We need the outer left side of a bench instrument's case, 1,000 a year. Measure x rearward from the case front, y outward from its centre plane and z up from the bench.

The panel seats at y 128.8 on four M4 threaded points: x 31 and 381.5, each at z 20 and 268.5. Its outer face may lie at y 131 at most. The top cover's edge is at y 118.8 and its top at z 280; close the gap to it. The rear panel's outer face is at x 392. At the front, close the gap toward an inner wall at y 118.8, but leave room for two hinge arms that come out at z 13 to 18 and 270.5 to 275.5. Stay above z 10.

The open door comes to rest against the panel's front edge. It is used indoors, touched by hand, and must come off for service. A screw of the case's base, at x 184.5 and z 24, stays in reach with the panel on. The instrument runs on 100 V mains, so the panel must be earthed: its M4 screws have captive toothed washers, 8 mm across, for that.

The panel has to close two gaps and still come off sideways, so it is a flat sheet with lips on two edges only. I take 1.2 mm DC01, laser cut, bent and powder coated.

The top lip is 11 mm deep. From the outer face at y 130 it reaches y 119, which leaves 0.2 mm to the cover. The front lip has the same depth and runs from z 19 to 269.5, so it ends 1 mm clear of each hinge arm. Both lips stiffen the large face. The open door leans not on that face but on the rounded edge where the front lip is bent.

Four plain 4.5 mm holes take the M4 screws. Round each hole, a pad 8 mm across on the outer face is masked from the powder, so that the screw's toothed washer bites bare steel and earths the panel. The lower edge is at z 12. It has an 8 mm wide notch at x 184.5, up to z 30, and the lower rear corner is cut off by 3 mm. The edges that a hand meets are broken before coating.

The model, in CadQuery:

```python
"""Left panel. Its y counts from its outer face, which lies at y 130 in the case; x and z are those of the case."""

import math

import cadquery as cq

M4 = 4
CLEAR = {M4: 4.5}
CASE_D = 392
CASE_H = 280
FLOOR = 12
BASE_SCREWS = [(x, 24) for x in (70, 184.5, 330)]
PANEL_T, PANEL_LIP, PANEL_GAP = 1.2, 11, 0.2
PANEL_SCREWS = [(x, z) for x in (31, 381.5) for z in (20, 268.5)]
PANEL_NOTCH_W, PANEL_NOTCH_TOP, PANEL_CORNER = 8, 30, 3
HINGE_T = 5
HINGE_Z = (13, 275.5)


def flange(corner, web, normal, length, t, height):
    """A right-angle bend of inside radius t along normal, with its leg. corner is the sharp outside corner; web points away from it."""
    c, s = 2 * t, math.sqrt(0.5)
    return (
        cq.Workplane(cq.Plane(origin=corner, xDir=web, normal=normal))
        .moveTo(c, 0)
        .threePointArc((c - 2 * t * s, c - 2 * t * s), (0, c))
        .lineTo(0, height)
        .lineTo(t, height)
        .lineTo(t, c)
        .threePointArc((c - t * s, c - t * s), (c, t))
        .close()
        .extrude(length)
    )


HINGE_LIP_Z = (HINGE_Z[0] + HINGE_T + 1, HINGE_Z[1] - HINGE_T - 1)  # on the left, the front lips end where the hinges come through


def panel_pan():
    """The sheet with its lips, holes and notch. Side panels and top cover are separate pieces, since the brake can't close so deep a U."""
    t = PANEL_T
    top = CASE_H - 2 * t
    sheet = (
        cq.Workplane("XZ")
        .polyline([(2 * t, FLOOR), (CASE_D - PANEL_CORNER, FLOOR), (CASE_D, FLOOR + PANEL_CORNER), (CASE_D, top), (2 * t, top)])
        .close()
        .extrude(t)
        .pushPoints(PANEL_SCREWS)
        .circle(CLEAR[M4] / 2)
        .cutBlind(t)
        .pushPoints([(BASE_SCREWS[1][0], FLOOR)])
        .slot2D(2 * (PANEL_NOTCH_TOP - FLOOR), PANEL_NOTCH_W, 90)
        .cutBlind(t)
    )
    top_lip = flange((CASE_D, 0, CASE_H), (0, 0, -1), (-1, 0, 0), CASE_D - 2 * t - PANEL_GAP, t, PANEL_LIP)
    front_lip = flange((0, 0, HINGE_LIP_Z[1]), (1, 0, 0), (0, 0, -1), HINGE_LIP_Z[1] - HINGE_LIP_Z[0], t, PANEL_LIP)
    return sheet.union(top_lip).union(front_lip)


result = panel_pan()
```
